On each side of a toy's neck, a round cap forms the fixed pivot of the head and hides the joint. Distances run outward from the toy's middle plane. The trunk offers a flat cheek at 30.5 mm and, on the pivot's axis, a 5 mm square spigot that ends at 36.5. A 2 mm tapping screw, 14 mm long with a 3.8 mm head, goes through the spigot; its thread bites from 33.5 inward, and the hole opens into the hollow trunk at 26.3. The head's ear lies between 31.2 and 33.1, has a 10.3 mm hole and swings 5.8°. Outside it the head has a round pocket, 35.8 mm across at its floor, which the cap should fill. A hand leaning on the head puts up to about 55 N on each pivot. The toy may be 110 mm wide at most. 400,000 a year.

On the ear's 10 × 1.9 mm, 55 N makes only 2.9 MPa, and the face is on show, so one ABS moulding serves as bearing and trim. A 10 mm stem runs from the cheek at 30.5 to a shoulder at 33.3. That leaves the ear 0.3 mm of play on diameter and 0.2 mm under the shoulder: the screw clamps the cap to the trunk, never the head.

A square socket with 0.05 mm a side fits the spigot. It keeps the moving ear from turning the cap and loosening its screw, and it takes the side load off the screw.

The screw's head sits in a well at 40 mm. From there a 14 mm screw ends at 26, 0.3 mm beyond the hole's open end, with 7.2 mm of thread in the plastic, its point included. The rim is 34.8 mm across, 0.5 mm clear of the pocket all round. The stepped face reaches 45 mm and is hollow behind, which leaves a wall of about 1.6 to 2.4 mm. The hollow's corners have 1.2 mm radii.

CAD program (CadQuery, mm):

```python
"""Hub cap. Z is the distance from the robot's middle."""

import cadquery as cq

DRAFT = 0.6
COVE = 0.9
CLEAR = 2.3
HUB_D, HUB_STEM = 34.8, 10
HUB_KEY, HUB_KEY_Y = 5, 36.5  # the belly's square spigot that carries and keys each cap: across, end
HUB_IN, HUB_SCREW_Y, HUB_OUT = 33.3, 40, 45
CHEEK_Y = 30.5


def hub_key(play=0.0):
    side = HUB_KEY + 2 * play
    foot = CHEEK_Y - 1
    return cq.Workplane("XY", origin=(0, 0, foot)).rect(side, side).extrude(HUB_KEY_Y + play - foot, taper=DRAFT)


r, stem, face = HUB_D / 2, HUB_STEM / 2, HUB_OUT

cap = (
    cq.Workplane("XZ")
    .moveTo(CLEAR / 2, CHEEK_Y)
    .lineTo(stem - 0.3, CHEEK_Y)
    .lineTo(stem, CHEEK_Y + 0.3)
    .lineTo(stem, HUB_IN)
    .lineTo(stem + 0.7, HUB_IN)
    .lineTo(stem + 0.85, face - 2.2)
    .lineTo(12.6, face - 2.2)
    .lineTo(r - 1.9, face - 5.4)
    .lineTo(r - 1.7, HUB_IN)
    .lineTo(r, HUB_IN)
    .lineTo(r - 0.15, face - 5.2)
    .threePointArc((r - 0.45, face - 4.4), (r - 1, face - 3.8))
    .lineTo(13.6, face - 0.7)
    .lineTo(13.2, face - 0.6)
    .lineTo(8.2, face - 0.6)
    .lineTo(7.6, face)
    .lineTo(4.2, face)
    .lineTo(3.5, face - 0.7)
    .lineTo(3.4, HUB_SCREW_Y)
    .lineTo(CLEAR / 2, HUB_SCREW_Y)
    .close()
    .revolve(360, (0, 0, 0), (0, 1, 0))
)
cap = (
    cap.edges("%CIRCLE")
    .filter(lambda ring: stem < ring.radius() < r - 1.8 and HUB_IN + 1 < ring.Center().z < face - 2)
    .fillet(1.2)  # inside
)
cap = (
    cap.edges("%CIRCLE")
    .filter(lambda ring: ring.radius() > CLEAR and abs(ring.Center().z - HUB_SCREW_Y) < 1e-3)
    .fillet(COVE)
)

result = cap.cut(hub_key(0.05))
```
